- Seals the screw cap of a spraying drone's 30-litre tank.
- Neck: moulded polyethylene. Its mouth is a flat ring, 84 mm inside and 90 mm outside.
- Cap: a flat seat in a recess 97 mm across and 3 mm deep. Below the recess, the cap's thread narrows to 90.6 mm. A 6 mm vent in the middle must stay open.
- Closed by hand, in gloves, many times a day.
- Holds back sloshing liquid, with almost no pressure.
- Water-based crop sprays, sun and dust.
- It should stay in the cap when that is taken off.
- 60 a year, plus spares.

The sealing ring on the neck is only 3 mm wide, and a moulded mouth is never quite flat or round. A soft flat washer forgives both better than an O-ring, which would need a groove.

It is cut from 2 mm EPDM sheet, which suits water-based sprays and sunlight. A laser cuts it from a drawing, so spares need no tool.

The outside is 96 mm, half a millimetre clear of the recess all round. The cap's thread is narrower than that, so the washer is pressed in past it and stays there when the cap comes off. The bore is 80 mm: the rubber reaches 2 mm inside the neck's mouth, so it still covers the ring when it lies off centre, and the vent stays free.

Closing the cap squeezes it by 0.3 mm, 15% of its thickness, which a gloved hand can manage.

CAD program (CadQuery, mm):

```python
"""Filler gasket."""

import cadquery as cq

NECK_D = 96
GASKET_T = 2

bore = NECK_D - 16
outside = NECK_D
t = GASKET_T

result = cq.Workplane("XY").circle(outside / 2).circle(bore / 2).extrude(t)
```
